Cushions one end of a stack of ten battery cells in a mower.
- Cells: 21 mm across, two rows of five, 22.5 mm apart both ways, with thin welded metal straps over their ends: two 34.5 mm squares and a 34.5 × 12 mm strip at each end
- Facing them: a flat plastic floor at one end, a 40 × 96 mm circuit board at the other; 2 mm between straps and face at both ends
- Wires and two 10 mm tubes pass between the rows at 11.25 and 33.75 mm either side of the middle
- The tubes end on the board and carry it; its socket's solder tails hang down at the 11.25 mm place that has no tube
- The stack's length varies with cells and welds; it must not rattle
- In a dropped carton the stack presses with 220 N
- Must insulate the straps
- 40,000 a year, the same at both ends

Ten cells, their welds and two mouldings add up to a stack whose length is never quite the same, inside a box that is. Foam takes up the difference. A 3 mm sheet squeezed to 2 mm keeps the stack pressed together and still has room to give. At the board the tubes stop the squeeze at 2 mm, so the floor's pad alone takes up a longer stack. The foam also keeps the straps off the board and the floor.

The pad is 45 × 112.5 mm, exactly two by five cell pitches, so it covers every cell end. The board is smaller: it stops 7.5 mm short of the end cells' outer edges, but still lies over their middles. Corners are rounded 5 mm.

Four windows, 12 × 15 mm, lie on the middle line where the wires pass. They clear the 10 mm tubes by at least 1 mm and leave 7.5 mm bars between them, so the pad stays in one piece when it is handled.

What remains is about 4,350 mm², but it is pressed mainly where the straps stand proud. Outside the windows they cover about 2,300 mm², so 220 N is about 0.1 MPa. A medium closed-cell rubber foam is squeezed by about half under that and does not go flat; a soft one gives more. Outline and windows are symmetrical, so one steel-rule die cuts the pad for both ends.

CAD program (build123d, mm):

```python
"""Cell pad."""

import math
from build123d import *

DRAFT = 1
CELL_PITCH = 22.5
FOAM_T = 3


def oblong(length, width, radius=0, at=(0, 0)):
    return [(at[0] + a * length / 2, at[1] + b * width / 2, radius) for a, b in ((-1, -1), (1, -1), (1, 1), (-1, 1))]


def slope(angle):
    return math.tan(math.radians(angle))


def outline(corners, inset=0, z=0):
    """The closed wire through rounded corners, drawn inset inside them at height z."""
    if sum(a[0] * b[1] - b[0] * a[1] for a, b in zip(corners, corners[1:] + corners[:1])) < 0:
        corners = corners[::-1]
    spots, turns = [Vector(c[0], c[1], z) for c in corners], []
    for k, corner in enumerate(corners):
        come, go = (spots[k] - spots[k - 1]).normalized(), (spots[(k + 1) % len(spots)] - spots[k]).normalized()
        bend = math.atan2(come.cross(go).Z, come.dot(go))
        inward = Vector(0, 0, 1).cross(come + go).normalized()
        tip = spots[k] + inward * (inset / math.cos(bend / 2))
        if len(corner) < 3 or not corner[2] or abs(bend) < 1e-6:
            turns.append([tip])
            continue
        radius = max(corner[2] - math.copysign(1, bend) * inset, 0.3)
        leg = radius * math.tan(abs(bend) / 2)
        turns.append([tip - come * leg, tip + inward * math.copysign(radius / math.cos(bend / 2) - radius, bend), tip + go * leg])
    edges = []
    for turn, after in zip(turns, turns[1:] + turns[:1]):
        if len(turn) > 1:
            edges.append(Edge.make_three_point_arc(*turn))
        edges.append(Edge.make_line(turn[-1], after[0]))
    return Wire(edges)


def prism(corners, z0, z1, draft=DRAFT, inset=0):
    """An outline at z0, extruded to z1 and narrowing by the draft."""
    if not draft:
        return Solid.extrude(Face(outline(corners, inset, z0)), (0, 0, z1 - z0))
    return Solid.make_loft([outline(corners, inset, z0), outline(corners, inset + abs(z1 - z0) * slope(draft), z1)], ruled=True)


class Pad(BasePartObject):
    """Drafted extrusion of an outline."""

    def __init__(self, corners, z0, z1, draft=DRAFT, inset=0, mode=Mode.ADD):
        super().__init__(prism(corners, z0, z1, draft, inset), mode=mode)


CHANNELS = [(0, (k + 0.5) * CELL_PITCH) for k in range(-2, 2)]  # between the cells, for the wires
FOAM_OUTLINE, FOAM_WINDOW = oblong(2 * CELL_PITCH, 5 * CELL_PITCH, 5), oblong(12, 15, 3)

with BuildPart() as pad:
    Pad(FOAM_OUTLINE, 0, FOAM_T, 0)
    with Locations(*CHANNELS):
        Pad(FOAM_WINDOW, 0, FOAM_T, 0, mode=Mode.SUBTRACT)

result = pad.part
```
